A flat cable, 15 x 2.5, rolls along under the carriage of a linear stage and ends in a clamp there. This piece supports the cable below that clamp and stays on the carriage when the clamp is undone from above, through a window. 500 a year.

Datum: the cable's centreline, with heights from the machine face, mm. The carriage's underside is at z=63, and the cable must arrive flush with it. From 23.2 to one side of the centreline, the underside steps up to z=65. Two M3 screws come down through the carriage there, 28 from the centreline and 8 apart, with their tips at z=56. The clamp, 18 wide, bears 2.25 above the cable's support and has two M3 screws, 13 from the centreline and 8 apart. Fixed parts pass below up to z=48, and a rail begins 33 from the centreline. The carriage moves at up to 3 m/s.

The cable's top has to meet the underside at z 63, so its shelf lies 2.5 lower, at 60.5. The shelf is 18 wide like the clamp and 5.5 thick, which keeps its bottom at z 55, 7 mm above the parts that pass. Its two top edges across the cable are R1.5, so the cable leaves over a radius.

Beside the cable the piece rises in two steps. The first, at 62.75, takes the clamp and so sets the cable's squeeze. It stays 0.25 below the underside, so only the second step, at 65, touches the carriage and nothing rocks. That one begins 23.5 out, just past the carriage's own step, and ends at 32, short of the rail.

It is milled from 6061-T6 and anodised. All four M3 threads go right through, which gives the carriage screws 9 mm of hold.

The part in build123d (millimetres):

```python
"""Clamp seat. It stays on the carriage and supports the flat cable below its clamp. The cable's middle lies at y = 0."""

from build123d import *

LEAD = 0.3  # lead-in chamfer of holes
SEAT_Z = 41
TROUGH_W = 17
RAIL_Y = 78
BLOCK_W = 34
BLOCK_H = 24
BLOCK_Z = SEAT_Z + BLOCK_H
BELLY_Z = 63
CABLE_EDGE = 1.5  # radius of the edges that the flat cable runs over
DATUM_Y = RAIL_Y - BLOCK_W / 2  # where the seat's second step begins, from the stage's middle
POD = 2.5
BAND_Y = 37.5
CLAMP_L = 18
CLAMP_Y = (-8, 20)
CLAMP_SCREW_X = 4
CLAMP_SCREW_Y = 13
CLAMP_GAP = 2.25
SHELF_Z, SHELF_END, SHELF_PAD_W, SHELF_SCREW_Y = (55, BELLY_Z - POD), 32, 14, 28  # the clamp seat, which reaches under the window
MOVING_CLAMP_Z = SHELF_Z[1] + CLAMP_GAP  # its step for the clamp stays clear of the carriage, so that only its pad bears
SIDES = (-1, 1)
CLAMP_SPOTS = [(e * CLAMP_SCREW_X, CLAMP_SCREW_Y) for e in SIDES]
SHELF_PATTERN = [(e * CLAMP_SCREW_X, SHELF_SCREW_Y) for e in SIDES]
DOWN = (Align.CENTER, Align.CENTER, Align.MAX)


def on(face, level, spots):
    """A place for each spot on the face that looks along face ("+X" to "-Z") and lies at level."""
    k = "XYZ".index(face[1])
    out = [0, 0, 0]
    out[k] = int(face[0] + "1")
    return [Location(Plane(origin=(*p[:k], level, *p[k:]), z_dir=out, x_dir=(0, 1, 0) if k == 0 else (1, 0, 0))) for p in spots]


def bored(places, *steps, lead=LEAD):
    """A stepped hole at each place: (diameter, depth) from the widest on, with a lead-in."""
    with Locations(*places):
        for d, depth in steps:
            Cylinder(d / 2, depth, align=DOWN, mode=Mode.SUBTRACT)
        if lead:
            Cone(steps[0][0] / 2, steps[0][0] / 2 + lead, lead, align=DOWN, mode=Mode.SUBTRACT)


def slab(xs, ys, zs, mode=Mode.ADD):
    """A box between two values on each axis."""
    with Locations((sum(xs) / 2, sum(ys) / 2, sum(zs) / 2)):
        Box(abs(xs[1] - xs[0]), abs(ys[1] - ys[0]), abs(zs[1] - zs[0]), mode=mode)


def both(size, middle=0):
    return middle - size / 2, middle + size / 2


with BuildPart() as seat:
    slab(both(CLAMP_L), (CLAMP_Y[0], SHELF_END), SHELF_Z)
    fillet(seat.edges().filter_by(Axis.Y).group_by(Axis.Z)[-1], CABLE_EDGE)
    slab(both(SHELF_PAD_W), (TROUGH_W / 2, SHELF_END), (SHELF_Z[1], MOVING_CLAMP_Z))
    slab(both(SHELF_PAD_W), (DATUM_Y - BAND_Y, SHELF_END), (MOVING_CLAMP_Z, BLOCK_Z))
    for z, spots in ((MOVING_CLAMP_Z, CLAMP_SPOTS), (BLOCK_Z, SHELF_PATTERN)):
        bored(on("+Z", z, spots), (3, z - SHELF_Z[0]))

result = seat.part
```
